A toy that blows mist needs its water tank: 5 ml or more, and no leaks.

Datum: the mist axis where it meets the tank's flat front; x across, y back, z up.

- Front: a rubber ring of 18.6 mm seals on it. A 5 mm cotton wick, 6.5 mm long, comes through on the axis, sprung from behind. A clamp is held by 2.3 by 8 mm tapping screws at x = 13.3 and -13.3; its ears are 1.4 mm thick.
- Back: closed for good by a flat lid, 1.5 mm thick. Leg plates begin at y = 12.9 in the middle; from x = 15.6 outward on each side their edge slants ahead, to x = 16.6 at y = 8.1.
- Filling: from below, at y = 5.4, through a 9.2 mm hole in the toy's floor. The neck ends flush with the floor's underside at z = -18 and takes a rubber plug of 7.3 mm, whose 0.4 mm pinhole is the tank's only vent.
- Above: the shell is at z = 30 in the middle, 25.4 at x = 12.

The clamp pulls with about 20 N. 100,000 a year.

I mould it in ABS as an open box, since a lid of the same plastic can be welded on by ultrasound. The walls are 1.5 mm, which gives the weld a rim to melt into.

Outside it is 24 mm wide, 35 high and 10.5 deep, from z = -10 to 25. With 4 mm corners it fits under the shell. Inside, 21 × 32 × 9 mm makes 6 ml. The front stays flat to its edges for the seal; where it meets the side walls, only the inside is rounded.

The wick passes a 5.25 mm hole and is guided by two cheeks, 3.5 mm long, with slots between them that let the water in. The clamp's screw bosses stand outside the side walls, so a pilot hole can't leak.

The neck is 8.8 mm across at its end, with a 6.5 mm bore, which squeezes the plug by 0.8 mm. It points across the mould's opening, so it needs a slide.

The model, in build123d:

```python
"""Tank. The brief's datum, where the mist axis meets the front, lies at (0, -62.5, 25) here; the axes point the same way."""

import math
from build123d import *

SIDES = (1, -1)
DRAFT = 0.6
ROOT_R = 0.8  # inside corners between walls, half a wall
PILOT = 1.8
BOSS = 4.8
BELLY_Z = 7
FILLER_Y = -57.1
NOZZLE_Z = 25
TANK_Y, TANK_HALF, TANK_Z, TANK_WALL, TANK_R = (-62.5, -52), 12, (15, 50), 1.5, 4
NECK_D = 9
FILLER_D = 6.5
CLAMP_SCREW_X = 13.3
WICK_D = 5


def tan(angle):
    return math.tan(math.radians(angle))


def inset(points, by):
    """An outline moved inward."""
    way = math.copysign(1, sum(a[0] * b[1] - b[0] * a[1] for a, b in zip(points, points[1:] + points[:1])))
    moved = []
    for before, p, after in zip(points[-1:] + points[:-1], points, points[1:] + points[:1]):
        u, v = (Vector(*p) - Vector(*before)).normalized(), (Vector(*after) - Vector(*p)).normalized()
        step = (u + v) * (way * by / (1 + u.dot(v)))
        moved.append((p[0] - step.Y, p[1] + step.X))
    return moved


def peg(root, tip, d, draft=DRAFT):
    """A round post or core pin, d across at its tip and wider toward its root."""
    way = Vector(tip) - Vector(root)
    plane = Plane(root, z_dir=way)
    return Solid.make_cone(d / 2 + way.length * tan(draft), d / 2, way.length, plane) if draft else Solid.make_cylinder(d / 2, way.length, plane)


def post(at, root, tip, d, draft=DRAFT):
    return peg((*at[:2], root), (*at[:2], tip), d, draft)


def pilot(start, end):
    """The cored hole for a tapping screw, which narrows from start to end."""
    return peg(start, end, PILOT + 0.1 - 2 * math.dist(start, end) * tan(DRAFT))


def mouth(at, face, inward, d, deep=0.4):
    """The lead-in of an upright hole of diameter d."""
    return post(at, face - inward * 0.1, face + inward * (deep + 0.1), d - 0.2, 45)


def prism(points, root, tip, draft=DRAFT, plane=Plane.XY):
    """A polygon drawn from root to tip along the plane's normal, narrowing by its draft."""
    ends = [(root, points), (tip, inset(points, abs(tip - root) * tan(draft)))]
    return Solid.make_loft([Wire.make_polygon([plane.from_local_coords((*p, z)) for p in outline]) for z, outline in ends], ruled=True)


def pad(x0, x1, y0, y1, root, tip, draft=DRAFT, r=0, plane=Plane.XY):
    """A rectangle drawn from root to tip, narrowing by its draft, with corners of radius r."""
    if not r:
        return prism([(x0, y0), (x1, y0), (x1, y1), (x0, y1)], root, tip, draft, plane)
    with BuildPart() as part:
        for z, less in ((root, 0), (tip, abs(tip - root) * tan(draft))):
            with BuildSketch(plane.offset(z)):
                with Locations(((x0 + x1) / 2, (y0 + y1) / 2)):
                    RectangleRounded(x1 - x0 - 2 * less, y1 - y0 - 2 * less, r - less)
        loft(ruled=True)
    return part.part


def rounded(shape, way, radius, along=None):
    """A shape with the edges of its farthest face in that way rounded: all, or those that run along an axis."""
    with BuildPart() as part:
        add(shape)
        edges = part.faces().sort_by(Axis((0, 0, 0), way))[-1].edges()
        fillet([e for e in edges if not along or abs(e.tangent_at(0.5).dot(along.direction)) > 0.9], radius)
    return part.part


FRONT = Plane((0, 0, 0), x_dir=(1, 0, 0), z_dir=(0, -1, 0))  # x and z, drawn toward -y


def tank_body(y0, y1, less=0.0):
    """The tank's outline, drawn from y0 to y1 with draft."""
    return pad(less - TANK_HALF, TANK_HALF - less, TANK_Z[0] + less, TANK_Z[1] - less, -y0, -y1, r=TANK_R - less, plane=FRONT)


def ahead(x, y0, y1, d, draft=DRAFT):
    """A post along y at the nozzle's height."""
    return peg((x, y0, NOZZLE_Z), (x, y1, NOZZLE_Z), d, draft)


y0, y1 = TANK_Y
with BuildPart() as tank:
    add(tank_body(y1, y0))
    add([ahead(s * CLAMP_SCREW_X, y1, y0, BOSS - 0.2) for s in SIDES] + [post((0, FILLER_Y), TANK_Z[0] + 1, BELLY_Z, NECK_D - 0.2)])
    add(rounded(tank_body(y1 + 0.1, y0 + TANK_WALL, TANK_WALL), (0, -1, 0), ROOT_R), mode=Mode.SUBTRACT)  # the outside stays square, as the seal needs the whole face
    add(ahead(0, y0 + 1, y0 + 5, WICK_D + 2.6).cut(pad(-0.9, 0.9, 15, 35, -y0 - 6, -y0 - TANK_WALL, plane=FRONT)))  # two cheeks guide the wick
    add([ahead(0, y0 + 6, y0 - 1, WICK_D + 0.25, 0.5), post((0, FILLER_Y), BELLY_Z - 1, TANK_Z[0] + 2.5, FILLER_D, 0), mouth((0, FILLER_Y), BELLY_Z, 1, FILLER_D, 0.3)], mode=Mode.SUBTRACT)
    add([pilot((s * CLAMP_SCREW_X, y0 - 0.1, NOZZLE_Z), (s * CLAMP_SCREW_X, y1 - 1.4, NOZZLE_Z)) for s in SIDES], mode=Mode.SUBTRACT)

result = tank.part
```
